Design an intermediate gear that joins a 14-tooth pinion to a 28-tooth gear, both module 3 with a 25° pressure angle and hardened teeth. Centre distances are 58.5 mm to the pinion and 79.5 mm to the gear.

It turns on a fixed, hardened 30 mm stud. From the stud's shoulder, the pinion's teeth run from 0 to 47 mm and the gear's from 3 to 41. Another wheel sweeps past from 47 mm on. The stud ends at 39 mm; a circlip holds the gear from 34.6 mm, with a shim 42 mm across and 1 mm thick before it. Allow 0.6 mm of end play.

The pinion brings 204 N m at 70 rpm, and the load on the stud comes to about 4.3 kN. At the high speed everything turns twice as fast with less torque. Oil bath, 150 a year.

The centre distances settle the teeth: 2 × 58.5 / 3 − 14 = 25, and 79.5 mm agrees with the 28-tooth gear. Twenty-five shares no factor with either mate, so wear spreads over all teeth.

The tooth force is 204 N m / 21 mm = 9.7 kN. On a 40 mm face that is 243 N/mm, too much for soft flanks, so I take 16MnCr5, hobbed and case-hardened. Bore and faces are ground afterwards.

The stud's circlip sits closer than 40 mm, so one end is recessed, 44 mm across and 7 deep. The bore is then 33 mm long and ends just before the shim, with the play asked for, while the teeth keep their full width. Under the tooth roots, nearly 12 mm of steel remain round the recess.

The bore takes a pressed composite bush, 30 × 34 × 30 mm. It carries 4.3 kN over 900 mm², 4.8 MPa, at 39 rpm: easy for a bush in oil.

CAD program (CadQuery, mm):

```python
"""Idler gear."""

import math
import cadquery as cq

SPUR_MODULE, SPUR_ANGLE, IDLER_TEETH = 3, 25, 25  # module and angle are those of both mates; case-hardened
IDLER_FACE = 40
IDLER_BUSH = (34, 30)
IDLER_RECESS = (44, 7)
TIGHT = 0.02  # off a bore that a pin, bush or bearing is pressed into
BACKLASH = 0.15


def polar(r, angle):
    return r * math.cos(math.radians(angle)), r * math.sin(math.radians(angle))


def involute_teeth(module, teeth, backlash, angle=20):
    """The outline of a gear with a tooth on +x."""
    r, base = module * teeth / 2, module * teeth / 2 * math.cos(math.radians(angle))
    roll = lambda at: math.degrees(math.sqrt(max(at / base, 1) ** 2 - 1) - math.acos(min(base / at, 1)))
    half = lambda at: 90 / teeth - math.degrees(backlash / 2 / r) + roll(r) - roll(at)
    root, tip = r - 1.15 * module, r + module
    outline = cq.Workplane("XY").moveTo(*polar(root, -half(root)))
    for k in range(teeth):
        a, b = 360 * k / teeth, 360 * (k + 1) / teeth
        outline = (
            outline
            .threePointArc(polar(r, a - half(r)), polar(tip, a - half(tip)))
            .threePointArc(polar(tip, a), polar(tip, a + half(tip)))
            .threePointArc(polar(r, a + half(r)), polar(root, a + half(root)))
            .threePointArc(polar(r - 1.25 * module, (a + b) / 2), polar(root, b - half(root)))
        )
    return outline.close()


idler = (
    involute_teeth(SPUR_MODULE, IDLER_TEETH, BACKLASH, SPUR_ANGLE)
    .extrude(IDLER_FACE)
    .faces(">Z")
    .workplane(origin=(0, 0, 0))
    .cboreHole(IDLER_BUSH[0] - TIGHT, *IDLER_RECESS)
)

result = idler
```
